Two short spindles, one from each side, form the elbow of a robot arm; 2,000 a year. Distances are from the arm's middle plane. The lower arm's fork has a cheek that ends at 52 mm, with a 20 mm reamed hole from 24 mm out and an M24 × 1.5 thread in its outer part. The upper arm turns on a taper roller bearing, 25 × 52 × 16.25 mm, from 59 to 75.25 mm, which an M25 × 1.5 nut, 7 mm wide, preloads. A 35 mm lip seal stands from 54 to 58 mm. At 106 mm a balancing spring's ball joint is held against the end by an M10 screw; it pulls 0.62 kN at 113 mm. The bearing brings up to 7.4 kN, reversing.

The spindle must come in from outside after the two arms are brought together, so it screws into the fork. A thread centres poorly, so a 19.99 mm pilot ahead of it, from 24 to 39 mm, finds the reamed hole and sets the axis.

A 35 mm collar pulls up against the cheek and is also the seal's track. Then come the 25 mm bearing seat, the nut's thread and an 18 mm neck out to 106 mm, with an M10 thread in its end and two flats for a 16 mm spanner.

The weakest place is the thread relief at the cheek, 21.6 mm across. The bearing load on 20 mm, at its pressure centre, and the spring on 61 mm make 186 N·m there, or 188 MPa. With reversing load and a notch I want a tough steel, 42CrMo4, turned from bar and zinc plated.

CAD program (CadQuery, mm):

```python
"""Elbow spindle."""

import math
import cadquery as cq

SPRING_Y = 113
CHEEK_OUT = 52
SPINDLE_THREAD = 24
SPINDLE_PILOT = 20
PILOT_IN = 24
LINK_BALL_W = 14
ELBOW_BEARING = (25, 52, 16.25)
ELBOW_SEAL = (35, 42, 4)
ELBOW_BEARING_Y = 59
ELBOW_NUT_Y, SPINDLE_END = ELBOW_BEARING_Y + ELBOW_BEARING[2], SPRING_Y - LINK_BALL_W / 2
SPINDLE_NOSE = CHEEK_OUT - 13

CHAMFER = 1
THREAD_CHAMFER = 0.802
DRILL_POINT = math.tan(math.radians(20)) / 2  # length of a drill's point, in diameters


def revolved(points):
    """A section of (diameter, z) points, revolved about z."""
    return (
        cq.Workplane("XZ")
        .polyline([(d / 2, z) for d, z in points])
        .close()
        .revolve(360, (0, 0, 0), (0, 1, 0))
    )


pilot = SPINDLE_PILOT - 0.01
seal = ELBOW_SEAL[0]
journal = ELBOW_BEARING[0]
seal_end = ELBOW_BEARING_Y - 0.5
journal_end = ELBOW_NUT_Y + 8

spindle = revolved([
    (0, PILOT_IN),
    (pilot - 2 * CHAMFER, PILOT_IN),
    (pilot, PILOT_IN + CHAMFER),
    (pilot, SPINDLE_NOSE),
    (SPINDLE_THREAD - 2 * THREAD_CHAMFER, SPINDLE_NOSE),
    (SPINDLE_THREAD, SPINDLE_NOSE + THREAD_CHAMFER),
    # thread relief
    (SPINDLE_THREAD, CHEEK_OUT - 3),
    (21.6, CHEEK_OUT - 3),
    (21.6, CHEEK_OUT),
    (seal - 2 * CHAMFER, CHEEK_OUT),
    (seal, CHEEK_OUT + CHAMFER),
    (seal, seal_end - CHAMFER),
    (seal - 2 * CHAMFER, seal_end),
    (journal, seal_end),
    # nut thread relief
    (journal, ELBOW_NUT_Y - 3),
    (22.6, ELBOW_NUT_Y - 3),
    (22.6, ELBOW_NUT_Y),
    (journal, ELBOW_NUT_Y),
    (journal, journal_end - CHAMFER),
    (journal - 2 * CHAMFER, journal_end),
    (18, journal_end),
    (18, SPINDLE_END - CHAMFER),
    (18 - 2 * CHAMFER, SPINDLE_END),
    (0, SPINDLE_END),
])

# M10 thread, 20 deep, with its pilot drill
drill = 10 - 1.5
drilled = 20 + 2.5 * 1.5
thread = revolved([
    (0, 1),
    (10, 1),
    (10, -20),
    (drill, -20),
    (drill, -drilled),
    (0, -drilled - DRILL_POINT * drill),
]).translate((0, 0, SPINDLE_END))
spindle = spindle.cut(thread)

# flats for a 16 spanner
flats = (
    cq.Workplane("XY", origin=(0, 0, SPINDLE_END - 10))
    .pushPoints([(0, 16), (0, -16)])
    .rect(28, 16)
    .extrude(11)
)
spindle = spindle.cut(flats)

result = spindle
```
